We need a lid for the terminal box of a 66 kW motor. Measure from the middle of the box's underside, x to the rear and z up. The box's rim lies in a plane that passes z = 86 at x = 0 and falls 15 degrees to the rear. In plan the rim is 344 x 252 with its corners cut by 20. Vertical M6 threads, 18 deep, stand at (±151, ±105). Steel spacers round the screws hold the two rims 1.2 apart, with a soft gasket between. Terminal studs reach z = 76 at x = -20, and stiff 11 mm leads bend over beside them. The lid carries only the gasket's squeeze and the knocks of a factory floor. It sees oil mist and spray, and fitters take it off often, so all four screws should be the same length. Make 1,500 a year.

Knocks and repeated opening call for a stiff metal lid, and the sloping rim makes it a deep wedge that would be awkward to fold from sheet. I cast it in A356 in a gravity die, with 5 mm walls and 1 degree of draft, and finish only the rim and screw holes. The casting has 1.5 mm of stock on its rim. With only 0.35 mm the gasket's face would keep raw patches, as a gravity casting 344 long can be out of flat by more than that.

The top is level at z = 158, which leaves 15 above the front screw recesses and clears the studs easily. Each corner is recessed, and the metal beneath is solid down to the rim, so the screws clamp a pillar and don't bend a wall. The recess floors are level although the rim slopes, which keeps the heads square to their vertical screws. They follow the slope in height, with 8 to 9 mm under each head, so one 25 mm screw fits all four places. The heads sit in 7 mm pockets, out of the way of knocks.

The model, in FreeCAD:

```python
"""Lid 264."""

import math
import FreeCAD as App
import Part
from FreeCAD import Vector

STOCK = 1.5
DRAFT = 2
LID_GAP = 1.2
BOX_WALL = 5
METRIC = {6: (1, 6.6, 10, 5)}
BOX, BOX_H, LID_TOP, BOX_CUT, BOX_DRAFT = (344, 252), 86, 158, 20, 1
SEAM_SLOPE, RIM, LID_BASE, LID_BEVEL = 15, (12, 10), (340, 248), 10
PAD_DRAFT = 1
LID_SCREWS, LID_THREAD = (151, 105), 6
LID_NOTCH, LID_PAD, LID_SINK = (130, 86, 20), 17, (14, 7)
LID_STOCK = STOCK
LID_HOLES = [(a * LID_SCREWS[0], b * LID_SCREWS[1]) for a in (1, -1) for b in (1, -1)]
THROUGH = 100  # longer than any hole


def lean(height, angle=DRAFT):
    return height * math.tan(math.radians(angle))


def corner_arcs(points):
    """For each corner (x, y) or (x, y, radius): where its rounding starts, its middle and its end."""
    arcs = []
    for before, p, after in zip([points[-1], *points], points, [*points[1:], points[0]]):
        at = Vector(p[0], p[1], 0)
        if len(p) == 2:
            arcs.append((at, None, at))
            continue
        a = (Vector(before[0], before[1], 0) - at).normalize()
        b = (Vector(after[0], after[1], 0) - at).normalize()
        half, inward = a.getAngle(b) / 2, (a + b).normalize()
        run, centre = p[2] / math.tan(half), at + inward * (p[2] / math.sin(half))
        arcs.append((at + a * run, centre - inward * p[2], at + b * run))
    return arcs


def outline(points, plane):
    """A closed wire through corners (x, y) or (x, y, corner radius)."""
    arcs, edges = corner_arcs(points), []
    for (start, middle, end), following in zip(arcs, [*arcs[1:], arcs[0]]):
        if middle is not None:
            edges.append(Part.Arc(plane.multVec(start), plane.multVec(middle), plane.multVec(end)).toShape())
        edges.append(Part.LineSegment(plane.multVec(end), plane.multVec(following[0])).toShape())
    return Part.Wire(edges)


def level(z):
    return App.Placement(Vector(0, 0, z), App.Rotation())


def octagon(length, width, cut, radius=None):
    x, y = length / 2, width / 2
    half = [(x - cut, -y), (x, cut - y), (x, y - cut), (x - cut, y)]
    return [(s * a, s * b, radius) if radius else (s * a, s * b) for s in (1, -1) for a, b in half]


def seam(rise=0.0):
    """The plane of the box's rim, or one that lies so far above it."""
    return App.Placement(Vector(0, 0, BOX_H + rise / math.cos(math.radians(SEAM_SLOPE))), App.Rotation(Vector(0, 1, 0), SEAM_SLOPE))


def seam_height(x):
    return BOX_H - lean(x, SEAM_SLOPE)


def on_seam(points):
    """Points of the plan, in the coordinates of the seam's plane."""
    stretch = 1 / math.cos(math.radians(SEAM_SLOPE))
    return [(p[0] * stretch, *p[1:]) for p in points]


def trim(shape, plane):
    """Cut away all that lies below the plane."""
    below = Part.makeBox(800, 800, 400, Vector(-400, -400, -400))
    return shape.cut(below.transformed(plane.toMatrix()))


def rim_outline(inset=0.0):
    return octagon(BOX[0] - 2 * inset, BOX[1] - 2 * inset, BOX_CUT - 0.6 * inset, 3)


def lid_seat(x):
    """The floor of the lid's corner recess."""
    return round(seam_height(x) + LID_PAD)


def lid_screw_seat(x):
    return lid_seat(x) - LID_SINK[1]


def lid_corner(x, y, grow=0.0):
    """The plan of a corner recess, or of the wall round it."""
    a, b = math.copysign(1, x), math.copysign(1, y)
    u, w, far_u, far_w = LID_NOTCH[0] - grow, LID_NOTCH[1] - grow, BOX[0] / 2 + 10, BOX[1] / 2 + 10
    return [(a * u, b * w, LID_NOTCH[2] + grow), (a * far_u, b * w), (a * far_u, b * far_w), (a * u, b * far_w)]


def corner_block(x, y, z, grow=0.0):
    """A corner recess from height z up, widening with the draft."""
    return Part.makeLoft([
        outline(lid_corner(x, y, grow), level(z)),
        outline(lid_corner(x, y, grow + lean(LID_TOP, BOX_DRAFT)), level(z + LID_TOP)),
    ], True, True)


def lid_body(inset):
    """The lid's outside, or the room inside it; it runs on below the seam."""
    foot, top = seam_height(BOX[0] / 2) - 8, LID_TOP - inset
    bevel = LID_BEVEL - 0.6 * inset
    rows = [
        (foot, inset),
        (top - bevel, inset + lean(top - bevel - foot, PAD_DRAFT)),
        (top, inset + lean(top - foot, PAD_DRAFT) + bevel),
    ]
    body = Part.makeLoft([
        outline(octagon(LID_BASE[0] - 2 * step, LID_BASE[1] - 2 * step, BOX_CUT - 0.6 * step), level(z))
        for z, step in rows
    ], True, True)
    body = body.makeFillet(3, [e for e in body.Edges if e.CenterOfMass.z > top - bevel - 0.1 and e.Length > 100])
    if inset:
        for x, y in LID_HOLES:
            body = body.cut(corner_block(x, y, foot, inset))
    return body


def cast_lid():
    """The gravity die casting, with stock on its rim."""
    casting = trim(lid_body(0), seam(LID_GAP + 1))
    rim = Part.makeLoft([
        outline(on_seam(rim_outline()), seam(LID_GAP - LID_STOCK)),
        outline(on_seam(rim_outline(0.4)), seam(LID_GAP + RIM[1])),
    ], True, True)
    casting = casting.fuse(rim).removeSplitter()
    for x, y in LID_HOLES:
        casting = casting.cut(corner_block(x, y, lid_seat(x)))
    casting = casting.cut(lid_body(BOX_WALL))
    for x, y in LID_HOLES:
        casting = casting.cut(Part.makeCone(LID_SINK[0] / 2, LID_SINK[0] / 2 + lean(LID_PAD), LID_PAD, Vector(x, y, lid_screw_seat(x))))
    return casting


lid = trim(cast_lid(), seam(LID_GAP))
for x, y in LID_HOLES:
    lid = lid.cut(Part.makeCylinder(METRIC[LID_THREAD][1] / 2, THROUGH, Vector(x, y, lid_screw_seat(x)), Vector(0, 0, -1)))

result = lid.removeSplitter()
Part.show(result)
```
